Under a pickup's thin bed floor, the centre bolt of a hitch rail has nothing solid to pull against. This part goes between the floor and the bolt's washer and nut, and spreads 39 kN of clamping force over the sheet. The bolt is 12.7 mm in diameter and comes through a 14.3 mm hole in the floor. Where the rail lies straight on the floor, the bolt's square neck, 18.2 mm over the corners, can reach up to 1 mm below the part's upper face. The place is open to road spray. Two go in each kit, 40,000 a year in all.

A plain block of mild steel bar spreads the load: 63.5 mm long, cut from 25.4 × 12.7 mm stock. Its upper face presses on the floor with 39,000 / 1,267 = 31 MPa on average.

The 14.3 mm hole matches the one in the floor. It leaves only 5.5 mm of steel each side in a bar 12.7 mm thick, too little to punch cleanly, so the block is sawn and drilled.

On the floor's side the hole has a 90° countersink, 21 mm across. One millimetre down it is still 19 mm wide, so the corners of the bolt's neck don't land on the block and hold the joint open. Tumbling takes off the burrs that would cut the floor's paint, and yellow zinc plating protects the steel from spray.

The model, in CadQuery:

```python
"""Backing block."""

import cadquery as cq

CLEAR_D = 14.3  # 9/16 in clearance for a 1/2 in bolt
BLOCK_L, BLOCK_W, BLOCK_T = 63.5, 25.4, 12.7  # 1 x 1/2 in bar: under the bed, on a rail's centre bolt
BLOCK_SINK_D = 21  # a countersink on the bed's side clears the corners of the bolt's neck

result = (
    cq.Workplane("XY")
    .box(BLOCK_L, BLOCK_W, BLOCK_T)
    .faces(">Z")
    .workplane()
    .cskHole(CLEAR_D, BLOCK_SINK_D, 90)
)
```
